Design the inboard half of a small robot's gearbox. The origin is on the axle in the flat seam; x points to the nose, and depth runs inboard.

- Axle: 5.4 mm shaft, 185 rpm, 7 N; its 7.6 mm collar ends 6.2 mm deep.
- Gear pin: 2 mm, at x -11, ending 8.2 mm deep. A gear hub on it, 4.4 mm across, thrusts inboard at 5.6 mm deep.
- Gears sweep radii of 8.4 mm about the axle and 8.8 mm about the pin.
- Motor: 20 mm round, 15 mm across flats, front face at x -25.8, with a 6 mm boss 1.6 mm long.
- Strap: 0.8 mm thick, its eye pulling rearward at x -30.8 with about 4 N.
- Bracket: flat face 9.3 mm deep, M3 screws at (-20, ±8.75). Its rear edge is at x -30, with a notch of 4 mm radius at y 0 that leaves room for the strap's hook.
- Outboard half: must register with this one. Two 2.2 mm tapping screws at (-22.6, ±5.3) reach 6.9 mm deep.
- Dry indoor use; 40,000 a year.

Bearings, motor seat and screw bosses all face the seam, so one moulding can hold them all. ABS suits the tapping screws and the light loads. Walls are 1.2 mm round the gears, with 1° of draft, and about 1 mm round the motor.

A post rises to 5.6 mm from the seam and takes the gear's thrust. Its 2.05 mm socket holds the pin. The shaft runs in a 5.5 mm bore, lengthened by an inner boss to 2.9 mm, 2.6 mm of it past the lead-in: 7 / (5.4 x 2.6) = 0.50 MPa. The boss stops 0.2 mm short of the collar.

The motor lies in a cradle with 0.1 mm of play, and a round seat centres its front boss. The strap's hook stands over a window, through which the tool forms the underside of its lip.

Four 1.5 mm pegs locate the other half. The tapping screws bite in 1.7 mm pilots, 7.5 mm deep, so they don't bottom. The rear pegs' posts are cored from outside. A pierced tab stands out at the nose.

The part in build123d (millimetres):

```python
"""Gear case. The inboard half: pegs, screw bosses, the lay pin's post and the free end's bearing."""

import math
from functools import cache
from build123d import *

DRAFT, BORE_DRAFT = 1, 0.6  # degrees, on moulded walls and in bores
BASE = (Align.CENTER, Align.CENTER, Align.MIN)
DIMPLE_DEPTH = 0.3
BOX_W, BOX_H, BOX_REAR, NOSE_R = 18.6, 22.4, -25.7, 4.5
BOX_WALL, BULKHEAD = 1.2, 1.3
BEARING_D = 8
CASE_BEARING_H = 1.7
NECK_D, NECK_W, NECK_END = 22.2, 17, -37.2
TAB_L, TAB_W, TAB_T, TAB_HOLE = 5, 5.2, 2.8, 2.6
MOUNT_X, MOUNT_Y, MOUNT_HOLE, MOUNT_BOSS = -20, 8.75, 3.1, 5
HOOK_X, HOOK_POST, HOOK_LIP, HOOK_W, HOOK_GAP, HOOK_H = -30.8, 1.8, 1.6, 5, 1, 2.4
CASE_SCREW_X, CASE_SCREW_Y, CASE_SCREW_BOSS = -22.6, 5.3, 4.6
CASE_SCREW_PILOT = 1.7
PEGS = [(x, side * y) for x, y in ((8.4, 8.4), (-23.7, 9.1)) for side in (1, -1)]
PEG_D = 1.5
PEG_H = 2
PEG_POST = 3.4
SHAFT_D = 5.4
RUN_PLAY, PIN_PLAY, LEAD_IN = 0.1, 0.05, 0.3  # on the diameter, in gears and bearings and in the lay pin's sockets
BOX_FACE, BOX_NOSE = BOX_W / 2, BOX_H / 2
CEILING = BOX_FACE - BOX_WALL
LAY_X = -11
PIN_D = 2
LAY_PIN_Z = -8.2
CROWN_Z = -5.6
GEAR_HUB = 4.4
MOTOR_D, MOTOR_FLATS = 20, 15
MOTOR_PLAY, PILOT_PLAY = 0.1, 0.05  # in the cradle, and round the front boss that locates it
FRONT_BOSS_D = 6
FRONT_BOSS_H = 1.6


def lean(height, angle=DRAFT):
    """How far a drafted wall moves over its height."""
    return height * math.tan(math.radians(angle))


def level(z):
    return Plane.XY.offset(z)


def flatted(diameter, flats):
    """A circle with two flats, square to Y."""
    with BuildSketch() as outline:
        Circle(diameter / 2)
        Rectangle(diameter + 1, flats, mode=Mode.INTERSECT)
    return outline.sketch


def bore(diameter, depth):
    """A hole from z = 0 upward, with its lead-in."""
    with BuildPart() as hole:
        Cylinder(diameter / 2, depth, align=BASE)
        Cone(diameter / 2 + LEAD_IN, diameter / 2, LEAD_IN, align=BASE)
    return hole.part


MOUNTS = [(MOUNT_X, s * MOUNT_Y) for s in (1, -1)]
CASE_SCREWS = [(CASE_SCREW_X, s * CASE_SCREW_Y) for s in (1, -1)]


def cradle(diameter, width, x_from, x_to):
    """The upper half of a flat-sided barrel along X, with drafted ends."""
    with BuildPart() as barrel:
        with BuildSketch(Plane.YZ.offset(x_from)):
            add(flatted(diameter, width))
        extrude(amount=x_to - x_from)
        with BuildSketch():
            with Locations(((x_from + x_to) / 2, 0)):
                Rectangle(x_to - x_from, 2 * diameter)
        extrude(amount=width, taper=DRAFT, mode=Mode.INTERSECT)
    return barrel.part


def hanging_boss(diameter):
    """A boss from the seam up into the floor, thickest at its root."""
    with BuildPart() as boss:
        Cone(diameter / 2, diameter / 2 + lean(CEILING + 0.5), CEILING + 0.5, align=BASE)
    return boss.part


def hook_window():
    """The room under the hook's lip, which runs on through the neck's wall."""
    with BuildPart() as window:
        with BuildSketch(level(NECK_W / 2 + HOOK_GAP)):
            with Locations((HOOK_X, 0)):
                Rectangle(HOOK_LIP + 0.1, HOOK_W + 0.2, align=(Align.MIN, Align.CENTER))
        extrude(amount=-HOOK_GAP - 1.5, taper=-3.5)
    return window.part


@cache
def gear_chamber():
    """The room round the gears, between the bosses of screws and pegs."""
    with BuildPart() as room:
        with BuildSketch() as plan:
            with Locations((BOX_REAR + BULKHEAD, 0)):
                Rectangle(BOX_NOSE - BOX_WALL - BOX_REAR - BULKHEAD, BOX_H - 2 * BOX_WALL, align=(Align.MIN, Align.CENTER))
            fillet(plan.vertices().group_by(Axis.X)[-1], NOSE_R - BOX_WALL)
        extrude(amount=CEILING, taper=DRAFT)
        for diameter, places in ((MOUNT_BOSS, MOUNTS), (CASE_SCREW_BOSS, CASE_SCREWS), (PEG_POST, PEGS)):
            with Locations(*places):
                add(hanging_boss(diameter), mode=Mode.SUBTRACT)
    return room.solids().sort_by(SortBy.VOLUME)[-1]


@cache
def housing_half():
    """What case and cover share. The seam is at z = 0 and the floor on top."""
    with BuildPart() as half:
        with BuildSketch() as plan:
            with Locations((BOX_REAR, 0)):
                Rectangle(BOX_NOSE - BOX_REAR, BOX_H, align=(Align.MIN, Align.CENTER))
            fillet(plan.vertices().group_by(Axis.X)[-1], NOSE_R)
            fillet(plan.vertices().group_by(Axis.X)[0], 0.8)
        extrude(amount=BOX_FACE, taper=DRAFT)
        fillet(half.edges().group_by(Axis.Z)[-1], 0.5)
        add(cradle(NECK_D, NECK_W, NECK_END, BOX_REAR + 1))
        # Nose tab
        with BuildSketch() as tab:
            with Locations((BOX_NOSE + TAB_L / 2 - 0.5, 0)):
                RectangleRounded(TAB_L + 1, TAB_W, 0.6)
        extrude(amount=TAB_T / 2, taper=DRAFT)
        with Locations((BOX_NOSE + TAB_L / 2, 0)):
            Cylinder(TAB_HOLE / 2, TAB_T, align=BASE, mode=Mode.SUBTRACT)
        # Gear chamber, motor cradle and the seat of the motor's front boss
        add(gear_chamber(), mode=Mode.SUBTRACT)
        add(cradle(MOTOR_D + MOTOR_PLAY, MOTOR_FLATS + MOTOR_PLAY, NECK_END - 1, BOX_REAR), mode=Mode.SUBTRACT)
        with BuildSketch(Plane.YZ.offset(BOX_REAR - 1)):
            Circle((FRONT_BOSS_D + PILOT_PLAY) / 2)
        extrude(amount=FRONT_BOSS_H + 1.2, mode=Mode.SUBTRACT)
        # Strap hook, over a window through which the mould forms its lip
        with BuildSketch(Plane.XZ):
            root, under, top = NECK_W / 2, NECK_W / 2 + HOOK_GAP, NECK_W / 2 + HOOK_H
            Polygon((HOOK_X - HOOK_POST, root), (HOOK_X, root), (HOOK_X, under), (HOOK_X + HOOK_LIP, under),
                    (HOOK_X + HOOK_LIP - 0.2, top), (HOOK_X - HOOK_POST + 0.8, top), align=None)
        extrude(amount=HOOK_W / 2, both=True)
        add(hook_window(), mode=Mode.SUBTRACT)
        with Locations(*MOUNTS):
            Cone(MOUNT_HOLE / 2 + lean(BOX_FACE, BORE_DRAFT), MOUNT_HOLE / 2, BOX_FACE, align=BASE, mode=Mode.SUBTRACT)
    return half.part


post = -CROWN_Z
with BuildPart() as case:
    add(housing_half())
    with Locations((LAY_X, 0, post)):
        Cone(GEAR_HUB / 2, GEAR_HUB / 2 + 0.1, CEILING - post + 0.5, align=BASE)
        add(bore(PIN_D + PIN_PLAY, -LAY_PIN_Z - post), mode=Mode.SUBTRACT)
    with Locations((0, 0, CEILING - CASE_BEARING_H)):
        Cone(BEARING_D / 2, BEARING_D / 2 + 0.1, CASE_BEARING_H + 0.5, align=BASE)
        add(bore(SHAFT_D + RUN_PLAY, BOX_WALL + CASE_BEARING_H), mode=Mode.SUBTRACT)
    with Locations(*CASE_SCREWS):
        add(bore(CASE_SCREW_PILOT, CEILING - 0.6), mode=Mode.SUBTRACT)
    # Dimples over the nose pegs; the posts of the other two are cored out, under the bracket
    for x, y in PEGS:
        depth = DIMPLE_DEPTH if x > 0 else CEILING
        with Locations((x, y, BOX_FACE - depth)):
            Cone(PEG_D / 2 - lean(depth), PEG_D / 2, depth, align=BASE, mode=Mode.SUBTRACT)
    with BuildSketch():
        with Locations(*PEGS):
            Circle(PEG_D / 2)
    extrude(amount=-PEG_H)
    chamfer(case.edges().group_by(Axis.Z)[0], LEAD_IN)

result = case.part
```
